We need a strip that holds the side edge of a refrigerator's plastic liner while foam is poured behind it. The datum is the inside corner where the cabinet's 0.5 mm steel side wall meets its front flange; the flange runs 31.5 mm inward from there. The liner's edge is 2.5 mm thick, lies against the back of the flange, and ends 13.5 mm from the side wall. It slides in lengthwise from below, over the full height. The liner turns toward the back 37 mm from the wall, so stay outside that. The strip may start level with the liner's lower end and must finish below a cross member 1,029 mm higher. It is fixed to the side wall only. Foam presses on it once, then supports it for good. Each cabinet takes two: 200,000 a year.

An angle is enough, because the cabinet's flange already forms the front of the groove. I roll-form it from 0.5 mm galvanised steel: one section all along, in a gauge that spot-welds well to the equally thin wall.

The 14 mm leg lies on the side wall and gives the welding electrodes a flat land. The lip stands 22 mm from the wall. The liner's edge ends at 13.5 mm, so the lip covers it by 8.5 mm, yet stops 15 mm short of the liner's bend. Welded with its lip 2.7 mm behind the flange, it leaves the liner 0.2 mm of play to slide.

The length is 1,016 mm, which ends 13 mm below the cross member. The inside bend radius equals the sheet's thickness. There are no holes or notches, so the strip fits either side when turned end for end.

The model, in CadQuery:

```python
"""Food channel. It lies along x, with its middle at x = 0; y runs along the leg toward the cabinet's back, z along the lip, away from the side wall.
The origin is on the side wall, 2.7 behind the corner that is the brief's datum. FOOD_CHANNEL_Z gives the heights of the strip's ends above the room's floor."""

import cadquery as cq

SHEET = 0.5
GROOVE_LIP, GROOVE_LEG = 22, 14  # the lip's reach from the side wall, and the leg's length along it
FOOD_CHANNEL_Z = (47, 1063)

half = (FOOD_CHANNEL_Z[1] - FOOD_CHANNEL_Z[0]) / 2

result = (
    cq.Workplane("YZ", origin=(-half, 0, 0))
    .polyline([(0, 0), (GROOVE_LEG, 0), (GROOVE_LEG, SHEET), (SHEET, SHEET), (SHEET, GROOVE_LIP), (0, GROOVE_LIP)])
    .close()
    .extrude(2 * half)
    .edges(cq.selectors.NearestToPointSelector((0, SHEET, SHEET)))
    .fillet(SHEET)
    .edges(cq.selectors.NearestToPointSelector((0, 0, 0)))
    .fillet(2 * SHEET)
)
```
